An arm that presses a feed roller against a stem swings on a fixed, greased 40 mm pin, and this part is the arm's hub: two a head, 80 a year. The pin is held by two plates 255 mm apart. From the front plate's inner face, the arm's cheeks, 12 mm thick, are welded on at 19 and 245 mm. A pair of cylinder levers sits at 97 ± 23.5 mm and a pair of link levers at 194 ± 23.5 mm, each 20 mm thick. All are cut to suit the hub's outside, which may be up to 73 mm: with the arms closed, the link that runs between its two levers passes 37.5 mm from the pin's axis. The cylinder pushes with 55 kN and twists the hub with up to 5.3 kNm. The arm swings 76 degrees, in mud and sawdust.

The hub has to pass the levers' twist to the cheeks, and a thick tube does that best. I saw it from S355 tube, 70 mm outside and 42 mm inside. At its ends, where the bushes widen the bore to 44 mm, 5.3 kNm makes 94 MPa of shear even if one end takes it all.

It is 253 mm long, which leaves 1 mm at each end between the plates.

Each end is bored for a bronze bush 40 mm long. The cylinder pushes nearer the front, so that bush takes about 64% of it: 35 kN / (40 x 40) = 22 MPa. Six plates are welded round the tube and will pull it out of true, so the seats are bored only after welding.

Between the bushes the bore stays at 42 mm. The 1 mm round the pin holds grease that works outward through both bushes and keeps dirt out. A small chamfer leads each bush in.

The part in FreeCAD (millimetres):

```python
"""Roller tube. It lies along z and is centred on z = 0; the front plate's inner face is 127.5 from there, and either end may face it."""

import FreeCAD as App
import Part
from FreeCAD import Vector

BUSH_SEAT = {16: 18, 25: 28, 30: 34, 35: 39, 40: 44, 45: 50}  # ISO 3547 wrapped bushes
ARM_PIN, TUBE_D, TUBE_BORE, ARM_BUSH = 40, 70, 42, 40
WING_Y = (-22, 245)
WING_T = 12

ROLLER_TUBE_L = WING_Y[1] - WING_Y[0] - WING_T - 2
length = ROLLER_TUBE_L
seat_r = BUSH_SEAT[ARM_PIN] / 2

bottom = Vector(0, 0, -length / 2)
tube = Part.makeCylinder(TUBE_D / 2, length, bottom)
tube = tube.cut(Part.makeCylinder(TUBE_BORE / 2, length, bottom))
for end in (-1, 1):
    tube = tube.cut(Part.makeCylinder(seat_r, ARM_BUSH, Vector(0, 0, end * length / 2), Vector(0, 0, -end)))

mouths = [
    e for e in tube.Edges
    if isinstance(e.Curve, Part.Circle)
    and abs(e.Curve.Radius - seat_r) < 0.01
    and abs(e.Curve.Center.z) > length / 2 - 1
]
tube = tube.makeChamfer(0.5, mouths)

result = tube
Part.show(result)
```
